This is the left upright of a small robot's bridge. It joins the flat side of a cast base to a beam whose underside is 243 mm above the base's top. Heights are from that top, and distances forward are from the rear threads. The base has M8 threads at 0 and 52 forward and at heights -15 and -89, which go right through its ribs, 21 mm thick at the upper pair and 18 mm at the lower; two 6 mm dowels stand out 7 mm at 52 forward, at -32 and -104. An 18 mm cable hole is at 26 forward, at -52, and its wires go on up into the beam at 22 forward. The beam's M6 screws come down at 0 and 52 forward, 19 mm out from the base's side and 12 mm deep, and its 6 mm dowel sits at 0 forward, 8 mm out, and reaches 10 mm down into the column. The head's acceleration pushes the column sideways with 35 N, 52 mm above its top, and a crash with 550 N; it should sway less than 0.05 mm in normal work.

Wires have to climb inside and screws have to enter the end, so a hollow extrusion in 6063 suits: 92 x 38 mm with 5 mm walls, sawn to 354 mm. Two solid webs, 16 mm wide, run up the lines of the screws. They back the heads of the M8 screws, which sit in counterbores 10 mm deep, and their 5 mm ports are tapped M6 at the top. Between the webs a channel 36 mm wide takes the cables, which enter through an 18 mm hole in the inner wall.

Taken as a cantilever 310 mm long, with 329,000 mm⁴, it sways 0.015 mm under 35 N. The crash makes 550 x 310 / 17,300 = 10 MPa in the full section; the upper screws' holes raise that to about 16 MPa, still little for 6063-T6. On the base's dowels one seat is a reamed hole and the other a slot along the column, so spacing errors don't jam it. A 10 mm radius rounds the outer front corner.

The model, in CadQuery:

```python
"""Left column."""

from math import radians, tan
import cadquery as cq


def grid(xs, ys):
    return [(x, y) for x in xs for y in ys]


def pair(half, middle=0):
    return (middle - half, middle + half)


CLEARANCE = {3: 3.4, 4: 4.5, 5: 5.5, 6: 6.6, 8: 9}
COUNTERBORE = {3: 6.5, 4: 8, 5: 10, 6: 11, 8: 15}
LARGE_DOWEL = (6, 14)
DOWEL_SLOT, DOWEL_PLAY = 1.5, 0.02  # the second dowel of a pair lies in a slot, which points at the first
PORT_DEPTH = 20
COLUMN_W = 92
COLUMN_T = 38
COLUMN_Z = (-111, 243)
COLUMN_R = 10
COLUMN_PORTS, COLUMN_BOLTS, COLUMN_WALL, COLUMN_WEB = (20, 72), (-89, -15), 5, 16
COLUMN_DOWELS, BEAM_DOWEL = grid(COLUMN_PORTS[1:], (-32, -104)), (COLUMN_PORTS[0], 8)  # on its inner face, and in its top
HARNESS_U = 46
HARNESS_Z = -52
HARNESS_D = 18
BEAM_WALL = 4


def dowel_hole(d, depth):
    """Blind reamed hole for the part of a dowel that is `depth` long, down from the origin; it ends in the drill's 118 degree point."""
    bottom = -(depth + 1)
    tip = bottom - d / 2 / tan(radians(59))
    return (
        cq.Workplane("XZ")
        .polyline([(0, 0), (d / 2, 0), (d / 2, bottom), (0, tip)])
        .close()
        .revolve(360, (0, 0), (0, 1))
    )


def column_body():
    """x runs from the column's rear edge, 20 mm behind the rear threads, and -y from its inner face outward."""
    height = COLUMN_Z[1] - COLUMN_Z[0]
    base = cq.Workplane("XY", origin=(0, 0, COLUMN_Z[0]))
    grooves = [corner for u in (30, 62) for corner in ((u - 1.5, 0), (u - 1, -1.5), (u + 1, -1.5), (u + 1.5, 0))]
    webs = [COLUMN_WALL] + [u + half for u in COLUMN_PORTS for half in pair(COLUMN_WEB / 2)] + [COLUMN_W - COLUMN_WALL]
    body = (
        base.polyline([(0, 0), *grooves, (COLUMN_W, 0), (COLUMN_W, -COLUMN_T), (0, -COLUMN_T)])
        .close()
        .extrude(height)
        .edges("|Z and >X and <Y")
        .fillet(COLUMN_R)
        .edges("|Z")
        .edges("<X or (>X and >Y)")
        .fillet(1)
    )
    for a, b in zip(webs[::2], webs[1::2]):
        pocket = (
            base.center((a + b) / 2, -COLUMN_T / 2)
            .rect(b - a, COLUMN_T - 2 * COLUMN_WALL)
            .extrude(height)
            .edges("|Z")
            .fillet(3)
        )
        body = body.cut(pocket)
    return body


inner = cq.Workplane("XZ")
outer = cq.Workplane("XZ", origin=(0, -COLUMN_T, 0))
top = cq.Workplane("XY", origin=(0, 0, COLUMN_Z[1]))

part = (
    column_body()
    # ports for M6
    .copyWorkplane(top)
    .pushPoints(grid(COLUMN_PORTS, [-COLUMN_T / 2]))
    .cboreHole(5, 6, PORT_DEPTH)
    .copyWorkplane(outer)
    .pushPoints(grid(COLUMN_PORTS, COLUMN_BOLTS))
    .cboreHole(CLEARANCE[8], COUNTERBORE[8], 10, COLUMN_T)
    .copyWorkplane(inner)
    .pushPoints([(HARNESS_U, HARNESS_Z)])
    .circle(HARNESS_D / 2)
    .cutBlind(COLUMN_WALL)
)

# What goes over two dowels has a reamed hole and a slot.
d, depth = LARGE_DOWEL[0], LARGE_DOWEL[1] / 2
x, z = COLUMN_DOWELS[0]
part = (
    part.cut(dowel_hole(d, depth).rotate((0, 0, 0), (1, 0, 0), -90).translate((x, 0, z)))
    .copyWorkplane(inner)
    .pushPoints(COLUMN_DOWELS[1:])
    .slot2D(DOWEL_SLOT + d + DOWEL_PLAY, d + DOWEL_PLAY, 90)
    .cutBlind(depth + 1)
)

part = part.cut(
    dowel_hole(LARGE_DOWEL[0], LARGE_DOWEL[1] - BEAM_WALL).translate((BEAM_DOWEL[0], -BEAM_DOWEL[1], COLUMN_Z[1]))
)

result = part
```
